A small syringe lies between two upright boards and is held only by the flange at its front. We need a piece that fixes its nozzle end and keeps the boards apart, 20,000 a year.

The boards are 2.5 mm thick and 13.7 mm apart inside. Each has an upright slot, 11 mm high and 2.1 mm wide. The syringe's axis runs 4.5 mm above the slots' centre. Its nozzle is a cone, 10 mm long, 4.6 mm thick at the root and 4.0 mm at the tip, and the root lies 0.2 mm ahead of the slots. A hose must still go 7.5 mm onto the nozzle. Forces stay under 1 N in normal use, and a child fits the piece by hand, without glue.

The hose needs 7.5 of the nozzle's 10 mm, so 2.5 mm is left at the root. A 2.5 mm paper-faced foam board fills exactly that, and its foam grips both the cone and the slots. It is die cut.

The hole is 4.1 mm. It slips over the 4.0 mm tip and tightens towards the root, where the cone is about 4.5 mm thick. It sits 4.5 mm off the plate's centre, to match the syringe's axis while the tabs stay in their slots.

The body is 13.7 mm across and so keeps the boards at their distance. It is 20 mm high, which leaves 3.4 mm of board above the hole. An 11 mm tab on each side passes through its slot and stands 0.5 mm proud, so the child can see that it is home.

CAD program (CadQuery, mm):

```python
"""Nozzle plate, drawn flat about the slots' centre: X is up in use, and Y runs from board to board."""

import cadquery as cq

BOARD = 2.5
TAB, PROUD = 11, 0.5  # width of a tab, and how far it stands out of its slot
NIB = 0.5
OFFSET = 15  # height of the syringe's axis, from the same level as NOZZLE_PLATE_UP, the height of the slots' centre
NOZZLE_PLATE, NOZZLE_PLATE_UP, NOZZLE_HOLE = 20, 10.5, 4.1
RAM_OUTSIDE = 13.7
length = NOZZLE_PLATE
span = RAM_OUTSIDE
tabs = (0,)
hole = NOZZLE_HOLE
hole_at = OFFSET - NOZZLE_PLATE_UP

tab = (
    cq.Workplane("XY")
    .pushPoints([(x, 0) for x in tabs])
    .box(TAB, span + 2 * (BOARD + PROUD), BOARD)
    .edges("|Z")
    .fillet(NIB)
)

panel = (
    cq.Workplane("XY")
    .box(length, span, BOARD)
    .edges("|Z")
    .fillet(NIB)
    .union(tab)
    .faces(">Z")
    .workplane(origin=(hole_at, 0, 0))
    .hole(hole)
)

result = panel
```
